The tubular steel rod of a linear actuator has only about 2.2 mm of wall round its 16 mm cross pin, and needs a filler that shares the pin's load of up to 3,400 N in push and pull. The filler sits in a bore of 25.5 mm that runs 26 mm deep from the rod's tip, with the pin's centre 12 mm from that tip and square to the axis. Its outer face meets dust and splashing water; 3,000 are needed a year.

If the plug took the whole load, the pin would press on it with about 9 MPa, 3,400 N over some 380 mm². Any steel bears that, so a free-cutting grade that turns and drills fast is the right one, with zinc plating against rust.

The plug is 25.45 mm in diameter, which leaves a gap of 0.025 mm all round for retaining compound. Over about 1,470 mm² of bond, the full load is 2.3 MPa. A mandrel through both pin holes lines them up while the bond sets; otherwise the pin would bear on one piece alone.

It is 24.8 mm long and starts 1 mm inside the rod's tip, so it never stands proud. That leaves 3 mm of steel before the hole and 5.8 mm behind it. The larger chamfer, 0.8 mm, is on the end that goes in first.

The model, in OpenSCAD:

```openscad
// Rod plug.

$fn = 96;

RUNNING_FIT = 0.05;
ROD_D = 30;
PIN_D = 16;
PIN_Z = 12;
PLUG_D = 25.5;
PLUG_L = 26;
PLUG_RECESS = 1;
PLUG_TOP = PLUG_L - 0.2;
PLUG_R = (PLUG_D - RUNNING_FIT) / 2;
BOTTOM_CHAMFER = 0.3;
TOP_CHAMFER = 0.8;

// The half section of a round piece.
module section() {
    polygon([
        [0, PLUG_RECESS],
        [PLUG_R - BOTTOM_CHAMFER, PLUG_RECESS],
        [PLUG_R, PLUG_RECESS + BOTTOM_CHAMFER],
        [PLUG_R, PLUG_TOP - TOP_CHAMFER],
        [PLUG_R - TOP_CHAMFER, PLUG_TOP],
        [0, PLUG_TOP]
    ]);
}

module plug() {
    difference() {
        rotate_extrude() section();
        translate([0, 0, PIN_Z])
            rotate([0, 90, 0])
                cylinder(d = PIN_D, h = ROD_D, center = true);
    }
}

plug();
```
